Between a gripper's lever and its hanging finger runs this part, twenty of them a year. It joins two parallel flange plates, each 70 mm wide and 84 mm high, with an 8 mm hole through its centre. From the centre of the first plate's face, the centre of the second lies 165.1 mm forward and 86.5 mm outward, at the same height. Both plates have rows of M5 cap screws 34.5 mm above and below their centre, whose 8.5 mm heads must stay free on the side of each plate that faces this part. The finger's pad presses sideways with up to 900 N, 39 mm beyond the second plate's near face and 243 mm below its centre.

Because the pad hangs so low, the arm is twisted as much as it is bent: 194 N m along its length at the root. Closed tube suits that best. I take 50.8 mm square aluminium tube with a 3.2 mm wall, welded to the flanges. Their centre holes let the heated air out while the last bead closes the tube. The twist gives 194,000 / (2 × 2,266 × 3.2) = 13 MPa of shear. Bending reaches about 31 MPa at a corner, which is modest even for 6061 softened by welding.

The offset sets the cut. The arm runs at atan(86.5/165.1) = 27.7°, so both ends are sawn to that angle and stay parallel; one saw setting does all twenty.

A 3.5 mm weld bead round this size of tube ends 28.9 mm from the centre. The screw heads start at 30.25 mm, so they just clear it. A 55 mm tube would not leave that room.

The model, in FreeCAD:

```python
"""Arm, with its length along x and the first plate's centre at the origin. Turned 27.7 degrees about z, it runs forward and outward as fitted."""

import FreeCAD as App
import Part
from FreeCAD import Vector
from math import atan2, degrees, hypot

LEVER_FACE = 20
SQUARE, SQUARE_WALL, SQUARE_R = 50.8, 3.2, 0.5  # 2 inch square tube
FLANGE_T = 6
FINGER_FLANGE_T = 8
FINGER_X = 230.5
FINGER_Y = 86.5
ARM_ROOT = LEVER_FACE + FLANGE_T
ARM_END = FINGER_X - SQUARE / 2 - FINGER_FLANGE_T - FLANGE_T
ARM_L, ARM_ANGLE = hypot(ARM_END - ARM_ROOT, FINGER_Y), degrees(atan2(FINGER_Y, ARM_END - ARM_ROOT))


def square_tube(side, wall, r, x, length):
    outer = Part.makeBox(length, side, side, Vector(x, -side / 2, -side / 2))
    outer = outer.makeFillet(r, [e for e in outer.Edges if e.BoundBox.XLength > length / 2])
    bore = side - 2 * wall
    return outer.cut(Part.makeBox(length, bore, bore, Vector(x, -bore / 2, -bore / 2)))


piece = square_tube(SQUARE, SQUARE_WALL, SQUARE_R, -SQUARE, ARM_L + 2 * SQUARE)
mitre = Part.makeBox(ARM_END - ARM_ROOT, 4 * ARM_L, 2 * SQUARE, Vector(0, -2 * ARM_L, -SQUARE))
mitre.rotate(Vector(0, 0, 0), Vector(0, 0, 1), -ARM_ANGLE)

result = piece.common(mitre)
Part.show(result)
```
